- Carries a gear on a swinging arm in a toy's drive, and stops the arm at both ends of its swing. Positions in mm out from the toy's centre plane, along the pin's axis.
- Arm: acetal, from 12.5 to 13.7, with a 1.488 bore; the pin stays fixed in it.
- Gear: nylon, 1.56 bore, from 13.8 to 17.7; it turns freely.
- Case wall: from 17.8 to 18.8, with a curved slot 1.7 wide, whose mouth has a lead-in from 17.8 to 18.1. The slot's ends stop the pin and so set the gear's depth of mesh.
- Inward, the wall of the cell bay reaches out to 12.04. Outward, the road wheel's face is at 20.1.
- Load: up to 11 N across the pin between arm and slot when a wheel is held.
- Greased, indoors; 200,000 a year.

The slot bears on the pin past its lead-in, from 18.1 to 18.8. Between the arm and the middle of that the pin spans 4.75 mm. With 11 N in the middle that makes 11 × 4.75 / 4 = 13.1 N mm, or 39 MPa in a 1.5 mm round. Stainless steel 304 takes this easily, and it won't rust in the gear's bore.

The diameter is set by the neighbours: 0.012 mm over the arm's bore for a press, and 0.06 mm under the gear's. At this volume the pin is headed from wire, and knurled under the head to grip the acetal.

The head stops the pin against the arm's inner face. It is 2.3 mm across but only 0.3 mm high, since the cell bay begins 0.46 mm away. The shank is 6.6 mm long and ends at 19.1. Its last 0.3 mm is a point that finds the slot in assembly, so the full diameter reaches through the whole wall and bears on all 0.7 mm past the slot's lead-in, and 1 mm remains to the road wheel.

CAD program (CadQuery, mm):

```python
"""Swing pin. z runs outward from the arm's inner face, which lies 12.5 out from the toy's centre plane."""

import math
import cadquery as cq

LEAD, LEAD_ANGLE = 0.3, 30  # the pin's point: its length, and its slope to the axis
PIN_D, PIN_HEAD_D, PIN_HEAD_HEIGHT, SWING_PIN_OUT = 1.5, 2.3, 0.3, 19.1
MAIN_IN = 12.5

end = SWING_PIN_OUT - MAIN_IN
point = LEAD * math.tan(math.radians(LEAD_ANGLE))

profile = [
    (0, -PIN_HEAD_HEIGHT),
    (PIN_HEAD_D / 2, -PIN_HEAD_HEIGHT),
    (PIN_HEAD_D / 2, 0),
    (PIN_D / 2, 0),
    (PIN_D / 2, end - LEAD),
    (PIN_D / 2 - point, end),
    (0, end),
]

result = cq.Workplane("XZ").polyline(profile).close().revolve(360, (0, 0, 0), (0, 1, 0))
```
